Six keys on the sloping front of a kitchen scale, pressed by wet and floury fingers. Heights run from the circuit board's face.

- Under each key sits a switch, 6 x 6 mm and 3.5 high, with its button's top at 4.3. It needs 1.6 N and travels 0.25 mm. Its soldered feet spread 9 mm and are 0.3 high.
- The switches stand in two rows of three, 17.5 mm apart in the row, with 21 mm between rows.
- The cover's wall lies parallel to the board, its inside at 6.8 and its outer face, film included, at 8.8, with an 11.2 mm round hole over each switch.
- Liquid that enters a hole must not reach the board.
- Keys should be easy to feel, return by themselves, and need no more than 3 N.
- 50,000 scales a year, assembled by hand.

Liquid will get through the holes, so each key stands in its own closed cup. I press all six as one silicone mat, which is also a single piece to lay in.

Each key is 10.8 mm across, 0.2 mm clear of its hole all round, and stands 1.4 mm proud. It hangs on a web 0.6 mm thick and 2.3 mm wide, which bends as the key sinks and helps to lift it again. Round the web rises a collar, 7.4 mm high in a 6.8 mm space: the cover squeezes it by 0.6 mm, and its top thins to 0.5 mm so that it gives easily.

The key is solid down to 4.3 mm, where it rests on the button. Below that, a 9 mm hollow clears the switch's corners, and the web's underside at 0.9 mm clears its feet. Straps 1.5 mm thick tie the rows together. Grooves 0.5 mm deep underneath let air out as a key goes down. The total force is to be tested.

The part in FreeCAD (millimetres):

```python
"""Key mat. Each key hangs on a thin web inside its collar, so that a spill stays in a closed cup."""

import math

import FreeCAD as App
import Part
from FreeCAD import Vector

WALL = 2.2
KEY_X, KEY_Y, KEY_PITCH, ROW_PITCH, KEY_D, KEY_PROUD = 38, -31.5, 17.5, 21, 10.8, 1.2
KEYS = [(KEY_X + i * KEY_PITCH, KEY_Y + j * ROW_PITCH / 2) for j in (1, -1) for i in (-1, 0, 1)]
ROWS = [KEY_Y + j * ROW_PITCH / 2 for j in (1, -1)]
KEY_EDGE_R = 0.9
SKIRT_T = 0.9
MAT_T, MAT_WEB, MAT_STRAP, VENT_W, VENT_H = 1.5, 0.6, 6, 1.5, 0.5  # the six keys are one silicone mat
SEAL_D, SEAL_ROOT, SEAL_TIP, SEAL_SQUEEZE = 16.6, 1.2, 0.5, 0.6  # a collar round each key is squeezed against the panel
SWITCH_H = 4.3
BOARD_DEPTH = 9
KEY_H, SEAL_H = BOARD_DEPTH + KEY_PROUD, BOARD_DEPTH - WALL + SEAL_SQUEEZE

key, seal = KEY_D / 2, SEAL_D / 2
outline = Part.makePolygon([
    Vector(key - KEY_EDGE_R, 0, KEY_H),
    Vector(0, 0, KEY_H),
    Vector(0, 0, SWITCH_H),
    Vector(key - SKIRT_T, 0, SWITCH_H),
    Vector(key - SKIRT_T, 0, MAT_T - MAT_WEB),
    Vector(seal - SEAL_ROOT / 2, 0, MAT_T - MAT_WEB),
    Vector(seal - SEAL_ROOT / 2, 0, 0),
    Vector(seal + SEAL_ROOT / 2, 0, 0),
    Vector(seal + SEAL_ROOT / 2, 0, MAT_T),
    Vector(seal + SEAL_TIP / 2, 0, SEAL_H),
    Vector(seal - SEAL_TIP / 2, 0, SEAL_H),
    Vector(seal - SEAL_ROOT / 2, 0, MAT_T),
    Vector(key, 0, MAT_T),
    Vector(key, 0, KEY_H - KEY_EDGE_R),
])
bulge = KEY_EDGE_R * (1 - math.sqrt(0.5))
key_edge = Part.Arc(
    Vector(key, 0, KEY_H - KEY_EDGE_R),
    Vector(key - bulge, 0, KEY_H - bulge),
    Vector(key - KEY_EDGE_R, 0, KEY_H),
).toShape()
profile = Part.Face(Part.Wire(outline.Edges + [key_edge]))
cup = profile.revolve(Vector(0, 0, 0), Vector(0, 0, 1), 360)

# straps tie the collars together
mat = Part.makeBox(MAT_STRAP, ROW_PITCH, MAT_T, Vector(KEY_X - MAT_STRAP / 2, KEY_Y - ROW_PITCH / 2, 0))
mat = mat.multiFuse([
    Part.makeBox(2 * KEY_PITCH, MAT_STRAP, MAT_T, Vector(KEY_X - KEY_PITCH, y - MAT_STRAP / 2, 0))
    for y in ROWS
])
for x, y in KEYS:
    mat = mat.cut(Part.makeCylinder(seal, MAT_T, Vector(x, y, 0)))
for x, y in KEYS:
    mat = mat.fuse(cup.translated(Vector(x, y, 0)))

# the air under the keys escapes into the housing
for y in ROWS:
    mat = mat.cut(Part.makeBox(4 * KEY_PITCH, VENT_W, VENT_H, Vector(KEY_X - 2 * KEY_PITCH, y - VENT_W / 2, 0)))

result = mat.removeSplitter()
Part.show(result)
```
